An earthing clamp needs the screw that presses a flat steel strip onto a brass rail. Heights are measured from the rail's top face.

- It runs in an M8 x 1.25 thread, tolerance 6G before plating, through a plate from height 13.25 to 17.25 mm. The top 0.2 mm is countersunk.
- It presses on strip 3 to 5 mm thick, with the whole plate thread engaged.
- The strip's edge and the frame's wall are 5.5 mm from the axis.
- A cover sits at height 30 mm once the screw is tight. The next screw's axis can be 19 mm away.
- Electricians turn it from above with a common spanner or a flat blade up to 2 mm thick, to 3.5 N m. This gives 2.5 kN, or 3.4 kN at low friction.
- It must hold by itself and come undone for measuring, at least ten times.
- Dry indoor air; the surface must conduct.
- Quantity: 50,000 a year.

Length comes first. To press 3 mm strip with the full thread engaged, the shank needs 14.05 mm from strip to thread top plus 1.25 mm of run-out, so 15.3 mm. The next standard length is 16 mm. On 5 mm strip the head's top is then at 26.2 mm, under the cover; a 20 mm screw would reach 30.2 mm.

The head is a 13 mm hexagon, 5.2 mm high, about 15 mm over corners, which leaves 4 mm to the next head, enough for a socket's wall. A slot 3.2 mm wide and 2.5 mm deep runs from flat to flat for the blade.

The end is a 5.5 mm flat point, which presses the strip without digging in: 2.5 kN on 23.8 mm² is 105 MPa.

Cold heading 23MnB4 wire and rolling the thread suits 50,000 a year and wastes little steel. Tempering to class 8.8 keeps point and slot in shape over repeated use. The thread is rolled to 7.08 mm pitch diameter, leaving room for 8 micrometres of zinc. A 0.4 mm fillet joins shank and head.

CAD program (build123d, mm):

```python
"""Clamp screw; z = 0 is the underside of the head, not the rail's top face, and the point is at z = -16."""

from math import radians, tan
from build123d import *

THREAD_D = 8
PITCH = 1.25
SCREW_L = 16
HEAD_AF = 13  # spanner size (ISO 272)
HEAD_H = 5.2
CROWN_ANGLE = 30
SLOT_W = 3.2
SLOT_DEPTH = 2.5
BLANK_D = 7.08  # the thread's pitch diameter, within 6e, which leaves room for the zinc
NECK_L = PITCH  # thread run-out under the head (ISO 4017)
NECK_R = 0.4  # fillet under the head (ISO 4017)
POINT_D = 5.5  # flat point (ISO 4753) that bears on the strip
TIP_ANGLE = 30
TIP_CHAMFER = (THREAD_D - POINT_D) / 2 / tan(radians(TIP_ANGLE))

r, flat = THREAD_D / 2, HEAD_AF / 2
with BuildPart() as screw:
    # Hexagon head with a chamfered crown
    with BuildSketch():
        RegularPolygon(flat, 6, major_radius=False, rotation=30)
    extrude(amount=HEAD_H)
    Cone(flat + HEAD_H / tan(radians(CROWN_ANGLE)), flat, HEAD_H,
         align=(Align.CENTER, Align.CENTER, Align.MIN), mode=Mode.INTERSECT)

    # Flat point, thread and run-out
    with BuildSketch(Plane.XZ):
        Polygon((0, 0), (0, -SCREW_L), (POINT_D / 2, -SCREW_L), (r, TIP_CHAMFER - SCREW_L), (r, -NECK_L),
                (BLANK_D / 2, -NECK_L), (BLANK_D / 2, 0), align=None)
    revolve(axis=Axis.Z)
    fillet(screw.edges().filter_by(GeomType.CIRCLE).sort_by_distance((0, 0, 0))[0], NECK_R)

    # Slot, from flat to flat
    with Locations((0, 0, HEAD_H - SLOT_DEPTH / 2)):
        Box(HEAD_AF, SLOT_W, SLOT_DEPTH, mode=Mode.SUBTRACT)

result = screw.part
```
